- Turns petrol vapour at 1 bar into a fine jet that draws in air; 0.06 g/s is wanted, for 2.6 kW.
- Datum: top face of the elbow that it screws into. Thread there: M5 x 0.5, 7.3 mm deep. The joint must seal at 300 °C and 4 bar without a gasket.
- Surroundings: a 9 mm bore. Air enters between 2 and 12 mm above the datum, and the 8 mm throat starts at 7.3 mm.
- A loose needle inside clears the hole when the stove is shaken. Its weight is 2 mm square and has a flat nose 2.1 mm wide. At rest the nose ends 0.95 mm below the datum, and a 0.35 mm wire stands 3.5 mm out of it.
- Must be removable with a spanner. For this the priming cup is unscrewed, the burner, with its 9 mm bore, is lifted off the elbow, and the elbow is drawn down out of the legs' wire eyes, which surround its flats. These are 9 mm across, to hold it by.
- Yearly need: 50,000.

The 0.35 mm wire sets the orifice: 0.4 mm passes it freely and should give the flow, which is to be tested. The orifice is only 0.8 mm long, which is kind to the drill.

Brass C360 hexagon, 7 mm across flats, is turned in one piece. Its corners measure 8.1 mm and clear the 9 mm bore. The shoulder under the hexagon seals on the elbow, and a 4.3 mm relief behind the thread lets it seat fully. The tip is 4.5 mm up, in the air stream and 2.8 mm short of the throat.

Inside, a 3 mm bore guides the weight and ends in a 60° cone. The cone leads the wire into the orifice and stops the weight's nose after 3.4 mm of travel. The wire then stands 1.4 mm out of the hole.

The part in FreeCAD (millimetres):

```python
"""Jet."""

import FreeCAD as App
import Part
from FreeCAD import Vector
from math import cos, radians, sin, sqrt, tan

DRILL_POINT = 118
JET_AF, JET_H, JET_TIP_D, JET_CROWN, ORIFICE, ORIFICE_L = 7, 4.5, 2, 1.2, 0.4, 0.8
JET_THREAD = 5
JET_THREAD_L = 6.5
JET_RELIEF_D = 4.3
JET_RELIEF_L = 1.1
CHAMBER_D = 3
GUIDE_ANGLE = 60


def point_depth(d, angle=DRILL_POINT):
    return d / 2 / tan(radians(angle / 2))


def turned(*corners):
    """A round piece from its half section of (radius, z) corners."""
    points = [Vector(r, 0, z) for r, z in corners]
    section = Part.Face(Part.makePolygon(points + points[:1]))
    return section.revolve(Vector(0, 0, 0), Vector(0, 0, 1), 360)


corner, cone, lead = JET_AF / sqrt(3), JET_H - ORIFICE_L, (JET_THREAD - JET_RELIEF_D) / 2
# the crown's cone runs on down to the seat, and the hexagon trims it
skirt = JET_TIP_D / 2 + (corner - JET_TIP_D / 2) * JET_H / JET_CROWN

reach = JET_H + JET_THREAD_L
points = [Vector(corner * cos(radians(60 * i)), corner * sin(radians(60 * i)), -reach) for i in range(6)]
hexagon = Part.Face(Part.makePolygon(points + points[:1])).extrude(Vector(0, 0, 2 * reach))
jet = turned(
    (CHAMBER_D / 2, -JET_THREAD_L), (JET_RELIEF_D / 2, -JET_THREAD_L), (JET_THREAD / 2, lead - JET_THREAD_L),
    (JET_THREAD / 2, -JET_RELIEF_L), (JET_RELIEF_D / 2, -JET_RELIEF_L), (JET_RELIEF_D / 2, 0), (skirt, 0),
    (JET_TIP_D / 2, JET_H), (ORIFICE / 2, JET_H), (ORIFICE / 2, cone),
    (CHAMBER_D / 2, cone - point_depth(CHAMBER_D - ORIFICE, GUIDE_ANGLE)),
).common(hexagon)

result = jet
Part.show(result)
```
